Reagent and waste bottles stand in an open bay at the front of our strip processor, under a row of pumps that may drip. We need the bay's floor, 500 a year.

Datums are the cabinet's front face, its centre line and the base's top face.
- The bay is 548 mm wide, and its rear wall is 150 mm back. Pump heads stand 26 mm out from that wall.
- The largest bottle is 118 mm across, stands on a 94 mm foot and is centred 64 mm back. All bottles full weigh 45 N.
- Screw ends rise 6.5 mm above the base within 21 mm of either side, between 21 and 114 mm back.
- The base has 3.6 mm holes 134 mm back, at -230, 30 and 230 mm.

At least 0.1 L of drips must be held, and any overflow must run away from the wall, since electronics lie behind it. Rubber blocks 3 mm thick will close open ends.

A raised shelf for the bottles and a gutter under the pumps come from one strip of 1 mm DC01 steel, laser-cut, bent and powder-coated.

The shelf's top is 9 mm above the base, so its underside clears the screw ends by 1.5 mm. It is 123 mm deep and rests on a front lip and on the gutter's riser. All 45 N at mid-span on a strip as wide as the bottle's foot gives (45 x 122 / 4) / (94 x 1² / 6) = 88 N/mm², which mild steel takes.

The gutter is 25.8 mm wide, reaching 1 mm past the front of the pump heads, and 8 mm deep. Between the end blocks it holds 540 x 25.8 x 8 mm = 0.11 L. Its rear edge stands 9.5 mm higher than the shelf, so an overflow runs forwards. That edge is straight from end to end, as a tab on it would meet no other part and would only catch a cleaning cloth.

On its own, the gutter misses any leak that runs down the wall from the back of a pump: its rear edge stands 0.2 mm off the wall, and liquid can pass behind it to the base and seep under the wall to the electronics. So a bead of silicone sealant closes that gap along the edge's full 547 mm, laid from the front once the floor is fitted, and the leak runs over it into the gutter. The bead must be cut before the floor can come out again.

Three 3 mm holes in the gutter take flush studs, pressed in before coating so that the powder seals round them.

CAD program (FreeCAD, mm):

```python
"""Bay floor. A raised shelf, a gutter under the pumps, and a kick strip against the wall.

x is measured from the centre line, y back from the cabinet's front face, and z up from the ground, 16.5 mm below the base's top face.
"""

import math

import FreeCAD as App
import Part
from FreeCAD import Vector

WIDTH = 600
FOOT_H = 15
THICK = 1.5
THIN = 1
SIDE = WIDTH / 2
BASE_TOP = FOOT_H + THICK
POST_W = 26
BAY, BAY_D = SIDE - POST_W, 150
FLOOR_Z, FLOOR_D, KICK_Z = 25.5, 123, 35
GUTTER = [(x, FLOOR_D + 11) for x in (-230, 30, 230)]


def holes(shape, z, d, points, reach=8):
    """Round holes that reach to both sides of the height z."""
    return shape.cut([Part.makeCylinder(d / 2, 2 * reach, Vector(x, y, z - reach)) for x, y in points])


def outline(corners):
    """A face with square corners, each given as (point, fillet)."""
    edges, spans = [], []
    for (before, _), (point, radius), (after, _) in zip(corners[-1:] + corners[:-1], corners, corners[1:] + corners[:1]):
        u = (before - point).normalize()
        v = (after - point).normalize()
        spans.append((point + u * radius, point + (u + v) * (radius * (1 - math.sqrt(0.5))), point + v * radius, radius))
    for (first, middle, last, radius), following in zip(spans, spans[1:] + spans[:1]):
        if radius:
            edges.append(Part.Arc(first, middle, last).toShape())
        edges.append(Part.LineSegment(last, following[0]).toShape())
    return Part.Face(Part.Wire(edges))


def folded(t, path, start, end):
    """Sheet that lies left of the (y, z) path, with square bends of inside radius t, from start to end along x."""
    points = [Vector(start, y, z) for y, z in path]
    ways = [(b - a).normalize() for a, b in zip(points, points[1:])]
    right, left = [], []
    for point, before, after in zip(points, ways[:1] + ways, ways + ways[-1:]):
        turn = round(before.cross(after).x)
        away = Vector(1, 0, 0).cross(before + after) * (t / (1 + before.dot(after)))
        right.append((point, (t + t * (turn > 0)) * abs(turn)))
        left.append((point + away, (t + t * (turn < 0)) * abs(turn)))
    return outline(right + left[::-1]).extrude(Vector(end - start, 0, 0))


gutter = BASE_TOP + THIN
# The rear edge stands 0.2 mm off the wall; a bead of silicone sealant closes the gap
floor = folded(THIN, [(BAY_D - 1.2, KICK_Z), (BAY_D - 1.2, gutter), (FLOOR_D, gutter), (FLOOR_D, FLOOR_Z), (0, FLOOR_Z), (0, BASE_TOP)], 0.5 - BAY, BAY - 0.5)
floor = holes(floor, BASE_TOP, 3, GUTTER)

result = floor
Part.show(result)
```
